Four diagonal members a year stiffen the sides of a float cage on a seabed lander against fore-and-aft racking. They stand in pairs, each pair forming a V. Take the top face of the floor rail as z 0. The roof rail's underside is at z 750, and is 60 mm wide. Both rails are level and of titanium grade 2.

The two members of a V stand with their centres 80 mm apart at the floor and lean away from each other at 43° from the vertical. When the ship moves, each carries up to about 2 kN along its length, in either direction. The cage goes to 2,000 m, where the sea presses with 20 MPa.

Racking turns into push and pull along the member, so a light tube is enough. Titanium grade 2 tube, 40 mm square with a 3 mm wall, has about 420 mm² of section and sees under 5 MPa at 2 kN. With pinned ends it would buckle only at about 90 kN.

The size comes from the joints. On the 60 mm roof rail it leaves 10 mm on each side for the weld. Cut at 43°, its foot is 55 mm long, so the two feet of a V stand 25 mm apart and a torch can get between them.

The length along the axis is 750/cos 43° = 1,025 mm, with parallel mitres that sit flat on both rails. A 10 mm hole 35 mm from each end lets the sea in, so the tube isn't crushed, and lets nearly all the air and water out again. It stays clear of the weld.

The part in build123d (millimetres):

```python
"""Front brace. Here z runs along the tube's axis from the middle of its foot; in the cage that axis leans 43 degrees from the vertical."""

from math import cos, radians, sin, tan
from build123d import *

HEAVY, MAIN, CAGE, BRACE, LIGHT = 100, 80, 60, 40, 30
WALL = {HEAVY: 4, MAIN: 4, CAGE: 3, BRACE: 3, LIGHT: 3}
FLOOD_HOLE = 10
BRACE_FLOOD = 35
CAGE_Z = 2500
ROOF_Z = 3310
UNDER_ROOF = ROOF_Z - CAGE
FRONT_V = (315, 43)
HIGH = (Align.CENTER, Align.CENTER, Align.MAX)


def top(z):
    return Plane.XY.offset(z)


def holes(plane, points, d, depth, point=False):
    """Holes from a face into the piece being built; a blind one ends in the drill's point."""
    with Locations(plane), Locations(*points):
        Cylinder(d / 2, depth, align=HIGH, mode=Mode.SUBTRACT)
        if point:
            with Locations((0, 0, -depth)):
                Cone(0, d / 2, d / 2 / tan(radians(59)), align=HIGH, mode=Mode.SUBTRACT)


def square_section(side, wall, plane):
    with BuildSketch(plane) as section:
        RectangleRounded(side, side, 2 * wall)
        RectangleRounded(side - 2 * wall, side - 2 * wall, wall, mode=Mode.SUBTRACT)
    return section.sketch


side = BRACE
length = (UNDER_ROOF - CAGE_Z) / cos(radians(FRONT_V[1]))
mitre = FRONT_V[1]
drilled = None
flood = BRACE_FLOOD
stagger = 0
wall = None

wall = wall or WALL[side]
with BuildPart() as part:
    extrude(square_section(side, wall, top(-side)), amount=length + 2 * side)
    slant = (-sin(radians(mitre)), 0, cos(radians(mitre)))
    split(bisect_by=Plane((0, 0, 0), z_dir=slant), keep=Keep.TOP)
    split(bisect_by=Plane((0, 0, length), z_dir=slant), keep=Keep.BOTTOM)
    floods = [(-stagger, flood), (stagger, length - flood)] if length > 3 * flood else [(0, length / 2)]
    holes(Plane.XZ.offset(side / 2), floods, FLOOD_HOLE, wall)
    if drilled:
        holes(Plane.XZ.offset(wall - side / 2), drilled[1], drilled[0], wall)

result = part.part
```
